Please design the lower bearing for the slowest intermediate shaft in a drone servo. The load is radial: 980 N for a second at peak, nearly at standstill, and about 210 N at the rated torque. Unloaded, the shaft turns at 128 rpm. Grease is put in once, for life.

The gearbox floor, in aluminium, is the datum. It has a 4.7 mm hole, 4.3 deep, drilled on at 4.5 mm to a depth of 4.8. The shaft's journal is 3.49 across with a 0.2 root radius; it ends 4.5 below the floor, and its shoulder stands 0.35 above it. The shoulder also needs a face to run on.

Beware of the output gear: its tips pass 2.9 from this axis, only 0.25 above the floor. Any slack adds to the play at the horn. We build 1,500 servos a year, each with one of these.

A slow shaft with a short, heavy load suits a plain bush, and phosphor bronze runs well against a ground steel journal. It is turned from bar and reamed.

The hole and the journal leave a wall of about 0.6, so length has to carry the load. The bush is 4.5 long overall, with 4.2 of full bore: 980 / (3.5 x 4.2) = 67 MPa at peak and 14 MPa at rated torque.

The outside is 4.72, a press of 0.02 in the hole, with a tapered lead-in. Pressing closes the bore a little, so it is sized to 3.5 afterwards, which leaves 0.01 of play.

A flange 0.3 thick gives the shoulder its running face, with 0.05 of clearance. It stands higher than the output gear's underside, so its diameter is kept to 5.6, which clears the tips by 0.1. A 0.2 chamfer in the bore makes room for the journal's root radius.

The part in build123d (millimetres):

```python
"""Fourth lower bush. Origin: the middle of the flange's running face, 0.3 above the gearbox floor; +z points down into the hole."""

from collections import namedtuple
from build123d import *

LEAD_IN = 0.3
PRESS = 0.02
GEAR_EDGE, JOURNAL_R = 0.1, 0.2
Sleeve = namedtuple("Sleeve", "bore seat_d length flange_d")
FLANGE_T = 0.3
FOURTH_LOWER_BUSH = Sleeve(3.5, 4.7, 4.2, 5.6)


def half_section(points):
    """The face through (radius, z) that a turned piece is revolved from."""
    with BuildSketch(Plane.XZ) as sketch:
        Polygon(*points, align=None)
    return sketch.sketch


def bore_section(d, length):
    """A bush's bore; the chamfer at its flange clears the journal's root."""
    r = d / 2
    return half_section([(0, 0), (r + JOURNAL_R, 0), (r, JOURNAL_R), (r, length - GEAR_EDGE), (r + GEAR_EDGE, length), (0, length)])


def sleeve_profile(size):
    """The outside of a flanged sleeve, from the flange's face to the end that goes in first."""
    r, end = (size.seat_d + PRESS) / 2, FLANGE_T + size.length
    return [(size.flange_d / 2, 0), (size.flange_d / 2, FLANGE_T), (r, FLANGE_T), (r, end - LEAD_IN), (r - LEAD_IN / 2, end)]


size = FOURTH_LOWER_BUSH

with BuildPart() as part:
    revolve(half_section([(0, 0), *sleeve_profile(size), (0, FLANGE_T + size.length)]), Axis.Z)
    revolve(bore_section(size.bore, FLANGE_T + size.length), Axis.Z, mode=Mode.SUBTRACT)

result = part.part
```
